Nine barrels on slanted pins make up the tread of a 60 mm robot wheel, and this part is the half that closes the wheel from outside. Seen from outside, with distances from the wheel's middle plane, the pins cross that plane 24.8 mm from the axle at 45 degrees, their near ends turned clockwise and lying 16 mm from the pin's middle. They are 2 mm thick and already held in the inner half, and this part is pushed on along the axle. Each barrel is 25.3 long. The inner half offers a 6.4 spigot 1.6 high, three 1.7 pilot holes for 2.2 mm screws at 10.5 radius, each in line with the point where a pin crosses the middle plane, and midway between these a 2.4 peg 1.8 high and, 120 degrees clockwise from it, a 3 mm hole. A decorative cap, 30.2 across, sits inside the outer face; its 8.4 mm boss stands on this part round the spigot, and an M3 screw through it clamps the wheel to its axle. One pin end may carry 30 N, indoors among hair and dust. Make 20,000 a year.

Nine pins point 45 degrees away from the direction in which this part is pushed on, so closed holes could never go over them. Each lug has an open pocket instead. Sideways it leaves the pin 0.04 mm of play at the tip and, through its draft, 0.19 mm at the lug's face, and it flares toward the middle plane, where the pin enters. The pockets are open along the axle, so they come straight from the mould and need no drilling.

The material is ABS. A 2 mm web lies against the inner half, and a barrel wall of about 2 mm carries the flange with its lugs, which end 0.75 mm inside the wheel's 30 mm radius. Flat faces on the lugs, 12.85 mm from the pin's middle, take the barrels' end thrust with 0.2 mm of play.

A 6.5 mm centre hole fits the spigot. A 2.4 mm peg lies freely in the inner half's 3 mm hole and takes the gate's scar. The hollow middle leaves room for the cap.

CAD program (build123d, mm):

```python
"""Left hand outer hub."""

import math
from build123d import *

WALL = 2
DRAFT = 1
FILLET = WALL / 2
SMALL = dict(d=2.2, length=6.5, head=4.2, high=1.8, pilot=1.7, clear=2.5, boss=4.6)
ROLLERS, ROLLER_ANGLE = 9, 45
ROLLER_ORBIT = 24.8
PIN_D = 2
PIN_L = 32
FLANGE_R, FLANGE_Z, FLANGE_TOP = 25.5, 11.6, 14.4
BARREL_R, BARREL_BORE, WEB = 17.4, 15.2, 2
LUG_R, LUG_AT, LUG_TAIL = 3, (24.1, 10.4), (15.8, 17.6)  # radial, tangential
LUG_CHIN = 2.3  # length and end radius of the lug's inner part, which reaches round the pin's end
LUG_FACE = 12.85  # along the roller, from its middle
HUB_SCREW_R, HUB_SCREWS = 10.5, 3
HUB_SPIGOT, HUB_PEG, HUB_PEG_L = 6.4, 2.4, 1.8  # each half has a peg, whose tip takes the gate's scar
LOW = (Align.CENTER, Align.CENTER, Align.MIN)
HIGH = (Align.CENTER, Align.CENTER, Align.MAX)
CUT, KEEP = Mode.SUBTRACT, Mode.INTERSECT


def tan(angle):
    return math.tan(math.radians(angle))


def polar(r, angle):
    return r * math.cos(math.radians(angle)), r * math.sin(math.radians(angle))


def post(places, d, tip, root, draft=DRAFT, mode=Mode.ADD, plane=Plane.XY):
    """Round bosses or cored holes, d across at the height tip, that widen toward the height root."""
    wide = d / 2 + abs(root - tip) * tan(draft)
    with Locations(*[plane.location * Pos(x, y, min(tip, root)) for x, y, *_ in places]):
        if not draft:
            Cylinder(d / 2, abs(root - tip), align=LOW, mode=mode)
        else:
            Cone(*((d / 2, wide) if tip < root else (wide, d / 2)), abs(root - tip), align=LOW, mode=mode)


def pad(places, size, tip, root, draft=DRAFT, r=0, mode=Mode.ADD, plane=Plane.XY):
    """Ribs, pads or pockets of that size at the height tip, that widen toward the height root."""
    more = abs(root - tip) * tan(draft)
    with BuildSketch(plane.offset(root), mode=Mode.PRIVATE) as outline:
        with Locations(*[place[:2] for place in places]):
            if r:
                RectangleRounded(size[0] + 2 * more, size[1] + 2 * more, r + more)
            else:
                Rectangle(size[0] + 2 * more, size[1] + 2 * more)
    drawn(outline.sketch, plane, tip - root, draft, mode)


def drawn(sketch, plane, amount, draft, mode=Mode.ADD):
    """Extrudes a sketch along the plane's normal, or against it, narrowing by the draft."""
    way = plane.z_dir * math.copysign(1, amount)
    faces = [face if face.normal_at().dot(way) > 0 else -face for face in sketch.faces()]
    extrude(faces, abs(amount), taper=draft, mode=mode)


def roller_place(hand, k=0):
    return Rot(0, 0, k * 360 / ROLLERS) * Pos(ROLLER_ORBIT, 0, 0) * Rot(-hand * ROLLER_ANGLE, 0, 0)


def pin_pocket(hand):
    """The outer half's seat for a pin's end. It flares toward the wheel's middle, from where the pin enters."""
    end, r = PIN_L / 2 + 0.05, PIN_D / 2 + 0.03
    corners = [Vector(s, w).rotate(Axis.Z, 90 - ROLLER_ANGLE) for s, w in ((LUG_FACE - 1, r), (end, r), (end, -r))]
    points = [(p.X, p.Y) for p in corners] + [(corners[2].X + 1, 5), (corners[0].X, 5)]
    with BuildPart(mode=Mode.PRIVATE) as pocket:
        with BuildSketch(Plane.YZ.offset(ROLLER_ORBIT)):
            Polygon(*[(hand * t, a) for t, a in points][::-hand], align=None)
        extrude(amount=2 * r, both=True)
        pad([(ROLLER_ORBIT, hand * (corners[2].X - 4))], (2 * r - 0.1, 8), corners[1].Y + 0.3, 5, 2, r - 0.1, KEEP)
    return pocket.part


def hub_flange(hand, seat):
    """Web, barrel and flange with its nine bullet-shaped lugs, each with that seat for its pin."""
    head, tail = (Vector(r, hand * t, FLANGE_Z) for r, t in (LUG_AT, LUG_TAIL))
    upright, chin = Plane(head, x_dir=(0, -hand, 0), z_dir=(-hand, 0, 0)), (LUG_R - 0.04, -LUG_CHIN)
    with BuildPart() as lug:
        with BuildSketch(upright):
            with BuildLine():
                RadiusArc((0, LUG_R), (LUG_R, 0), LUG_R)
                Line((LUG_R, 0), chin)
                RadiusArc(chin, (chin[0] - LUG_CHIN, -2 * LUG_CHIN), LUG_CHIN)
                Polyline((chin[0] - LUG_CHIN, -2 * LUG_CHIN), (0, -2 * LUG_CHIN), (0, LUG_R))
            make_face()
        revolve(axis=Axis(head, (0, 0, 1)))
        with BuildSketch(Plane(head, x_dir=tail - head, z_dir=(0, 0, 1))):
            Polygon((0, 0), ((tail - head).length + 1, 0), ((tail - head).length, 1.5), (0, LUG_R - 0.15), align=None)
        revolve(axis=Axis(head, tail - head))
    with BuildPart() as flange:
        with BuildSketch(Plane.XZ) as section:
            with BuildLine():
                Polyline((BARREL_BORE + 2.5, FLANGE_TOP), (BARREL_BORE + 0.6, FLANGE_TOP), (BARREL_BORE + 0.2, FLANGE_TOP - 0.4), (BARREL_BORE, WEB), (0, WEB), (0, 0),
                         (BARREL_R - 0.2, 0), (BARREL_R, FLANGE_Z), (FLANGE_R, FLANGE_Z), (FLANGE_R - 0.3, FLANGE_Z + 1))
                ThreePointArc((FLANGE_R - 0.3, FLANGE_Z + 1), (FLANGE_R - 3.5, FLANGE_TOP - 0.5), (BARREL_BORE + 2.5, FLANGE_TOP))
            make_face()
            fillet([section.vertices().sort_by_distance(corner)[0] for corner in ((BARREL_BORE, WEB, 0), (BARREL_R, FLANGE_Z, 0))], FILLET)
        revolve(axis=Axis.Z)
        with PolarLocations(0, ROLLERS):
            add(lug.part)
        with Locations(*[roller_place(hand, k) * Pos(0, 0, LUG_FACE) for k in range(ROLLERS)]):
            Box(9, 6.8, 3, align=HIGH, mode=CUT)  # the rollers' thrust faces
        if seat:
            with PolarLocations(0, ROLLERS):
                add(seat, mode=CUT)
    return flange.part


HUB_SCREW_PLACES = [polar(HUB_SCREW_R, k * 360 / HUB_SCREWS) for k in range(HUB_SCREWS)]
INNER_PEG, OUTER_PEG = polar(HUB_SCREW_R, 180), polar(HUB_SCREW_R, 180 / HUB_SCREWS)
hand = -1

with BuildPart() as hub:
    add(hub_flange(hand, pin_pocket(hand)))
    post([(0, 0)], HUB_SPIGOT + 0.1, 0, WEB, 0, CUT)
    post([INNER_PEG], HUB_PEG + 0.2, 0, WEB, 0, CUT)
    post([OUTER_PEG], HUB_PEG, 0, -HUB_PEG_L, -3)
    post(HUB_SCREW_PLACES, SMALL["clear"] + 0.1, 0, WEB, 0, CUT)

result = hub.part
```
